- This gear takes the drive from a motor's worm to the output gear of a small walking toy.
- Datum: its own axis, with zero in the plane of the worm's axis.
- Worm: acetal, single start, module 0.5, pitch diameter 5, centres 9.55 including 0.05 of play.
- Output gear: acetal, 36 teeth, module 0.5, profile shift -0.3, centres 11.5, face from +3.9 to +6.3.
- It turns on a fixed steel pin of 2 mm, between case bosses at -1.5 and +6.6.
- Room round the worm's plane: 16 diameter, within ±1.8.
- Torque at the output gear: up to 37 mN m, where a clutch slips. Speed about 180 rpm, greased, both ways.
- 200,000 a year; the mould should open straight.

The centres settle the teeth. For the worm, 2 x (9.5 - 2.5) / 0.5 gives 28, and for the output gear 2 x 11.5 / 0.5 - 36 gives 10. Both mates are acetal, so I mould this gear in PA6, since unlike plastics wear each other less.

Ten teeth would be undercut, so the pinion is shifted by +0.3, which thickens their roots and matches the output gear's -0.3. At 37 mN m on a 9 mm radius a tooth carries 4.1 N. Over a face of 2.4 mm that is about 4.1 / (2.4 x 0.5 x 0.25) = 14 MPa.

The wheel is 2.4 mm wide, centred on the worm. Its teeth are straight, so the gear leaves the mould without turning. The pinion runs on to +6.5 and a small hub to -1.4, which leaves 0.2 mm of end play. The bore is 2.1 mm with a lead-in at each end. The stub of the gate lies sunk in a dimple on the wheel's face.

CAD program (build123d, mm):

```python
"""Compound gear, built about z. The plane of the worm's axis, which is the brief's zero, lies here at z = -2.7."""

import math
from build123d import *

PIN_DRAFT = 0.6
MODULE = 0.5
BACKLASH = 0.08
WHEEL_TEETH = 28
PINION_TEETH = 10
PINION_SHIFT = 0.3
MOTOR_X = -2.7
PIN_D = 2
RUNNING = 0.1
GEAR_FACE, GEAR_HUB, GATE_DIMPLE = 2.4, 4.6, (2.2, 0.4)  # face width, hub diameter, and the dimple's diameter and depth
WHEEL_X = MOTOR_X - GEAR_FACE / 2
WHEEL_HUB_X = -4.1
PINION_END = 3.8
WHEEL_GATE = (4.2, 0)


def tan(degrees):
    return math.tan(math.radians(degrees))


def spot(axes, *values):
    return Vector(*(values[axes.index(k)] for k in "XYZ"))


def outline(axes, corners, level, grow=0):
    """A closed wire through corners (u, v, radius), moved outward by grow."""
    points = [complex(*c[:2]) for c in corners]
    ways = [(b - a) / abs(b - a) for a, b in zip(points, points[1:] + points[:1])]
    turn = math.copysign(1, sum((a.conjugate() * b).imag for a, b in zip(points, points[1:] + points[:1])))
    at, bends = lambda p: spot(axes, p.real, p.imag, level), []
    for k, corner in enumerate(corners):
        come, go = ways[k - 1], ways[k]
        angle = math.atan2((go / come).imag, (go / come).real)
        tip = points[k] - 1j * turn * grow * (come + go) / (1 + math.cos(angle))
        radius = max(corner[2] + grow * turn * math.copysign(1, angle), 0.1) if corner[2:] and corner[2] else 0
        reach = radius * math.tan(abs(angle) / 2)
        bends.append((tip - come * reach, radius and tip + (go - come) / abs(go - come) * radius * (1 / math.cos(angle / 2) - 1), tip + go * reach, radius))
    edges = []
    for (first, middle, last, radius), following in zip(bends, bends[1:] + bends[:1]):
        if radius:
            edges.append(Edge.make_three_point_arc(at(first), at(middle), at(last)))
        edges.append(Edge.make_line(at(last), at(following[0])))
    return Wire(edges)


def turned(axes, u, v, profile):
    """A profile of (radius, level, corner radius) revolved about the third axis through u, v."""
    face = Face(outline(axes[0] + axes[2] + axes[1], [(u + r, *rest) for r, *rest in profile], v))
    return Solid.revolve(face.rotate(axis := Axis(spot(axes, u, v, 0), spot(axes, 0, 0, 1)), 37), 360, axis)


def post(axes, u, v, d, start, end, draft=PIN_DRAFT, edge=0):
    """A round post of diameter d at start, narrowing by the draft."""
    return turned(axes, u, v, [(0, start), (d / 2, start), (d / 2 - abs(end - start) * tan(draft), end, edge), (0, end)])


def gear(teeth, start, end, shift=0, module=MODULE):
    """An involute spur gear of 20 degrees, with a tooth on +x. A pinion, whose shift is positive, keeps its full thickness."""
    pitch = module * teeth / 2
    base, root, tip = pitch * math.cos(math.radians(20)), pitch + module * (shift - 1.25), pitch + module * (shift + 1)
    involute = lambda r: math.tan(a := math.acos(min(base / r, 1))) - a
    half = lambda r: (module * (math.pi / 2 + 2 * shift * tan(20)) - BACKLASH * (shift <= 0)) / (2 * pitch) + involute(pitch) - involute(r)
    foot, edges = max(root, base), []
    for k in range(teeth):
        at = lambda r, way, k=k: Vector(r * math.cos(a := 2 * math.pi * k / teeth + way * half(r)), r * math.sin(a), start)
        for way in (-1, 1):
            edges.append(Edge.make_three_point_arc(at(foot, way), at((foot + tip) / 2, way), at(tip, way)))
            if foot > root:
                edges.append(Edge.make_line(at(root, way), at(foot, way)))
        edges += [Edge.make_line(at(tip, -1), at(tip, 1)), Edge.make_line(at(root, 1), at(root, -1, k + 1))]
    return Solid.extrude(Face(Wire(edges)), (0, 0, end - start))


def bore(d, start, end):
    """A bore with a lead-in at each end."""
    return turned("XYZ", 0, 0, [(0, start), (d / 2 + 0.25, start), (d / 2, start + 0.25), (d / 2, end - 0.25), (d / 2 + 0.25, end), (0, end)])


def gate_dimple(at, face):
    """In a face that looks toward -z."""
    return post("XYZ", *at, GATE_DIMPLE[0], face, face + GATE_DIMPLE[1], 20)


with BuildPart() as compound:
    add(gear(WHEEL_TEETH, WHEEL_X, WHEEL_X + GEAR_FACE))
    add(gear(PINION_TEETH, WHEEL_X + GEAR_FACE, PINION_END, PINION_SHIFT))
    add(post("XYZ", 0, 0, GEAR_HUB, WHEEL_X, WHEEL_HUB_X, 1))
    add([bore(PIN_D + RUNNING, WHEEL_HUB_X, PINION_END), gate_dimple(WHEEL_GATE, WHEEL_X)], mode=Mode.SUBTRACT)

result = compound.part
```
